The drive that hangs under the right end of a microscope stage's moving plate, with its wiring, has to be closed in. Measured from the optical axis (x right, y to the rear) and down from the plate's underside: the plate ends at x 146 and y ±75. Three pillars with M3 threads end 36 mm down at (141.3, −59), (140, 69) and (111, 70). A 25-way connector, 53 x 12.6 mm, has its flange front at x 145, centred on y 34.5 and 4.9 mm down; its screw locks, 47 mm apart, should be held against cable pull. A fixed arm enters from the left between 5.5 and 11.5 mm down as the stage travels; inside, it turns down to the drive, with its left face at x 100.5. A rail end fills x 89 to 105 down to 5 mm. The drive's block passes through the front up to x 129.3, with a 3 mm motor lead beside it at x 133.1, 22.5 mm down. Down to 44 mm is free. 300 a year.

I fold it as an open tray from 1 mm DC01 sheet, laser-cut and powder coated. It is 47 mm wide and 149.6 mm long. The floor rests on the three pillars, which puts its underside 37 mm down.

The outer wall lies flush with the plate's end at x 146, with its inner face on the connector's flange. It is cut out around the connector except for two lugs, 6.2 mm high. The screw locks clamp the flange to these lugs, so a pull on the cable goes into the cover as well as the connector's own fixing.

The inner wall stops 12 mm down, 0.5 mm below the arm, and is lower still at the front. The front wall begins at x 130.5 to clear the drive's block, with a 15 mm high notch for the motor lead. The rear wall is cut away around the rail's end.

The model, in CadQuery:

```python
"""Y cover. The origin is on the optical axis, 17 mm above the plate's underside, with z up."""

import cadquery as cq

RIGHT = 146
MIDDLE_BOTTOM = -15.5
END_BOTTOM = -17
Y_ROW = 88.5
GUIDE_GAP = 1
RAIL_WIDTH = 16
RAIL_THICK = 6.5
RAIL_INNER = Y_ROW + GUIDE_GAP / 2
RAIL_OUTER = RAIL_INNER + RAIL_WIDTH
AXIS_OFF = 22.5
Y_AXIS_X, Y_AXIS_Z = 117, END_BOTTOM - AXIS_OFF
BRACKET_HIGH = 11
RISER_OUTER = 16.5
SHEET = 1
BEND = 1
CORNER_GAP = 0.3
FIT_GAP = 0.5
Y_COVER_TOP, Y_COVER_BOTTOM, Y_COVER_END, Y_COVER_FRONT_EDGE, Y_COVER_CORNER = -17.4, -54, 74.8, 130.5, 2
Y_COVER_LEFT = Y_AXIS_X - RISER_OUTER - FIT_GAP - SHEET
Y_WALL_TOP = Y_AXIS_Z + BRACKET_HIGH - FIT_GAP  # leaves a 7 mm slit under the rail for the fixed arm
Y_WALL_STEP, Y_WALL_LOW = -57, -39  # the wall's front end, beside the bearing block
LEAD_NOTCH_X, LEAD_NOTCH_HEIGHT = 137.5, 15
Y_PILLARS = ((141.3, -59), (140, 69), (111, 70))
DSUB_Y = 34.5
DSUB_LENGTH = 53
DSUB_HEIGHT = 12.6
DSUB_LOCK_SPAN = 47.04
DSUB_ROOM = 0.5
LOCK_LUG = 6.2  # the screw locks clamp the flange to two lugs of the Y cover
BOARD_BACK = -14
BOARD_THICK = 1.6
BOARD_FACE = BOARD_BACK - BOARD_THICK
DSUB_Z = BOARD_FACE - DSUB_HEIGHT / 2
CLEAR = {2: 2.4, 2.5: 2.9, 3: 3.4, 4: 4.5}
SIDES = (-1, 1)


def slab(x0, x1, y0, y1, z0, z1):
    """A box between six faces."""
    return (
        cq.Workplane("XY")
        .box(abs(x1 - x0), abs(y1 - y0), abs(z1 - z0))
        .translate(((x0 + x1) / 2, (y0 + y1) / 2, (z0 + z1) / 2))
    )


RAIL_ROOM = RAIL_OUTER + FIT_GAP  # the cover stands clear of the rail
DSUB_NOTCH = (DSUB_Y - DSUB_LENGTH / 2 - DSUB_ROOM, DSUB_Y + DSUB_LENGTH / 2 + DSUB_ROOM)
DSUB_NOTCH_BOTTOM = BOARD_FACE - DSUB_HEIGHT - DSUB_ROOM
DSUB_LOCKS = [DSUB_Y + s * DSUB_LOCK_SPAN / 2 for s in SIDES]
LOCK_LUGS = [(edge, y - s * LOCK_LUG / 2) for s, edge, y in zip(SIDES, DSUB_NOTCH, DSUB_LOCKS)]
Y_WALL_END = Y_COVER_END - Y_COVER_CORNER - SHEET
Y_FLOOR_END = Y_WALL_END - SHEET  # leaves a bend relief at each corner
Y_FLOOR_EDGE = Y_COVER_END - SHEET - CORNER_GAP
RAIL_ROOM_BOTTOM = MIDDLE_BOTTOM - RAIL_THICK - FIT_GAP

out, corner = BEND + SHEET, Y_COVER_CORNER + SHEET
top, bottom, end, floor = Y_COVER_TOP, Y_COVER_BOTTOM, Y_WALL_END, Y_FLOOR_END
inside = Y_COVER_END - SHEET

# right wall and end walls, seen from above
walls = (
    cq.Workplane("XY", origin=(0, 0, bottom))
    .moveTo(Y_COVER_FRONT_EDGE, -Y_COVER_END)
    .lineTo(RIGHT - corner, -Y_COVER_END)
    .tangentArcPoint((RIGHT, -end), relative=False)
    .lineTo(RIGHT, end)
    .tangentArcPoint((RIGHT - corner, Y_COVER_END), relative=False)
    .lineTo(Y_COVER_LEFT, Y_COVER_END)
    .lineTo(Y_COVER_LEFT, inside)
    .lineTo(RIGHT - corner, inside)
    .tangentArcPoint((RIGHT - SHEET, end), relative=False)
    .lineTo(RIGHT - SHEET, -end)
    .tangentArcPoint((RIGHT - corner, -inside), relative=False)
    .lineTo(Y_COVER_FRONT_EDGE, -inside)
    .close()
    .extrude(top - bottom)
    .cut(slab(RIGHT - SHEET, RIGHT, -end, end, bottom, bottom + out))
)

# left wall, floor and right wall, seen along y
tray = (
    cq.Workplane("XZ")
    .moveTo(Y_COVER_LEFT, Y_WALL_TOP)
    .lineTo(Y_COVER_LEFT, bottom + out)
    .tangentArcPoint((Y_COVER_LEFT + out, bottom), relative=False)
    .lineTo(RIGHT - out, bottom)
    .tangentArcPoint((RIGHT, bottom + out), relative=False)
    .lineTo(RIGHT, top)
    .lineTo(RIGHT - SHEET, top)
    .lineTo(RIGHT - SHEET, bottom + out)
    .tangentArcPoint((RIGHT - out, bottom + SHEET), relative=False)
    .lineTo(Y_COVER_LEFT + out, bottom + SHEET)
    .tangentArcPoint((Y_COVER_LEFT + SHEET, bottom + out), relative=False)
    .lineTo(Y_COVER_LEFT + SHEET, Y_WALL_TOP)
    .close()
    .extrude(floor, both=True)
    .cut(slab(Y_COVER_LEFT, Y_COVER_LEFT + SHEET, -floor, Y_WALL_STEP, Y_WALL_LOW, Y_WALL_TOP))
)

# the floor runs on to the end walls
tongue = slab(Y_COVER_LEFT + out + SHEET, RIGHT - corner - SHEET, -Y_FLOOR_EDGE, Y_FLOOR_EDGE, bottom, bottom + SHEET)

lead_notch = slab(
    Y_COVER_FRONT_EDGE, LEAD_NOTCH_X,
    -Y_COVER_END, -end,
    Y_AXIS_Z - LEAD_NOTCH_HEIGHT / 2, Y_AXIS_Z + LEAD_NOTCH_HEIGHT / 2,
)
cover = (
    walls.union(tray)
    .union(tongue)
    .cut(lead_notch)
    .cut(slab(Y_COVER_LEFT, RAIL_ROOM, end, Y_COVER_END, RAIL_ROOM_BOTTOM, top))
    .cut(slab(RIGHT - SHEET, RIGHT, *DSUB_NOTCH, DSUB_NOTCH_BOTTOM, top))
)
for span in LOCK_LUGS:
    cover = cover.union(slab(RIGHT - SHEET, RIGHT, *span, DSUB_Z - LOCK_LUG / 2, DSUB_Z + LOCK_LUG / 2))

lock_holes = (
    cq.Workplane("YZ", origin=(RIGHT - SHEET, 0, 0))
    .pushPoints([(y, DSUB_Z) for y in DSUB_LOCKS])
    .circle(CLEAR[3] / 2)
    .extrude(SHEET)
)
pillar_holes = (
    cq.Workplane("XY", origin=(0, 0, bottom))
    .pushPoints(Y_PILLARS)
    .circle(CLEAR[3] / 2)
    .extrude(SHEET)
)

result = cover.cut(lock_holes).cut(pillar_holes)
```
